- Two of these hold the lower edge of a carrier's front face without a screw showing from outside. 600 a year.
- The face: 3 mm black acrylic, upright, bowed sideways; its inside has a radius of 2,595 mm.
- Datum: the face's inside, at the lug's middle; y rearward, square to the face there, mm.
- Behind the face lies a flat steel floor with an M4 thread at y 14. The lug rests on it, and the screw comes from above with a nylon washer 9 mm across.
- The lugs stand 125 mm either side of the face's middle. Face and floor grow by different amounts over a 30 K change.
- Pull on the face: 50 N a lug.
- Drilled holes in the visible face are not allowed here.

The lug has to be joined to the back of a visible panel, so I make it of acrylic too. Solvent cement then fuses the two, and both grow alike with heat.

It is laser cut from 6 mm sheet, 40 mm wide and 24 mm deep. The edge against the face gives 40 × 6 = 240 mm² of joint, so a 50 N pull makes about 0.2 MPa. That edge is cut to the face's radius of 2,595 mm. A straight one would stand off by 0.08 mm, and solvent cement fills gaps badly.

The hole lies 14 mm from the face and is 5.5 mm wide for the M4 screw. Over 125 mm and 30 K, acrylic grows about 0.2 mm more than steel, so the hole's 0.75 mm of play all round covers it. The nylon washer lets the lug slide. The rear corners are rounded to 8 mm. The lugs are annealed before cementing, because solvent cracks acrylic that still holds stress from the laser.

The model, in CadQuery:

```python
"""Face lug. Its edge on y = 0 follows the inside of the face."""

import math

import cadquery as cq

SKIN = 1.52
CLEAR = {3: 3.4, 4: 4.5, 5: 5.5, 6: 6.6, 8: 9}  # clearance holes by thread
BROW = (375.5, 2600, 16)
SEAM = 0.8  # gap between covers
FACE_T = 3
FACE_INSET = SKIN + SEAM  # from the 2,600 mm bow in to the face's outside
FACE_LUG = (40, 24, 6)
FACE_LUG_HOLE_AT = 14

wide, deep, thick = FACE_LUG
bow = BROW[1] - FACE_INSET - FACE_T
rise = bow - math.sqrt(bow**2 - (wide / 2) ** 2)  # of the bowed edge at the lug's sides

lug = (
    cq.Workplane("XY")
    .moveTo(-wide / 2, rise)
    .threePointArc((0, 0), (wide / 2, rise))
    .lineTo(wide / 2, deep)
    .lineTo(-wide / 2, deep)
    .close()
    .extrude(thick)
    .edges("|Z and >Y")
    .fillet(deep / 3)
    .faces(">Z")
    .workplane(origin=(0, FACE_LUG_HOLE_AT, thick))
    .hole(CLEAR[5])  # for M4, with room for the acrylic to swell
)

result = lug
```
